We need the piece that joins a robot pedestal to a concrete floor. A steel column 320 mm square, with a 9 mm wall and corners of 14 mm radius, stands upright on its centre. Four M16 bonded anchors come up out of the floor at the corners of a 420 mm square, on the same centre; their washers are 30 mm across. Drilling by hand puts an anchor up to 2 mm out of place. In an emergency stop the arm above tips the pedestal with up to 3,530 N·m, in any direction, measured at the arm's main bearing, 750 mm above the floor; the moving masses are about 1 m above that bearing. Arm and pedestal together weigh about 320 kg. The floor is free over 540 × 540 mm. It stands indoors in iron dust. We build 400 a year.

A flat plate does this: S235, which welds to the column without preheating, laser-cut with its holes in one operation. It is 470 mm square, which leaves 75 mm all round the column for a fillet weld and a spanner, and 10 mm of steel outside each washer.

The moving masses push sideways with up to 3,530 / 1.0 = 3.5 kN. From the bearing down to the floor that adds 3,530 × 0.75 = 2,650 N·m, so the foot has to take 6,180 N·m. Tipping about one edge, the two far anchors have a lever of 445 mm, so each pulls 6,180 / (2 × 0.445) = 6.9 kN, with the weight ignored. Each anchor stands diagonally off a corner of the column, 77 mm from it. Over a 100 mm width of 20 mm plate its pull gives 6,900 × 77 / (100 × 20² / 6) = 80 MPa, far below yield, so the plate needs no ribs.

The holes are 20 mm, which takes up the 2 mm error of the anchors. The corners have a 6 mm radius.

CAD program (OpenSCAD, mm):

```openscad
// Pedestal foot.

$fn = 96;

PLATE = 20;
FOOT_PLATE = 470;
ANCHORS = [for (u = [-210, 210], v = [-210, 210]) [u, v]];

eps = 0.01;

module rounded_square(side, r) {
    offset(r = r)
        square(side - 2 * r, center = true);
}

module bore(d, a, b, at) {
    for (p = at)
        translate([p[0], p[1], a - eps])
            cylinder(d = d, h = b - a + 2 * eps);
}

difference() {
    linear_extrude(height = PLATE)
        rounded_square(FOOT_PLATE, 6);
    bore(20, 0, PLATE, ANCHORS);
}
```
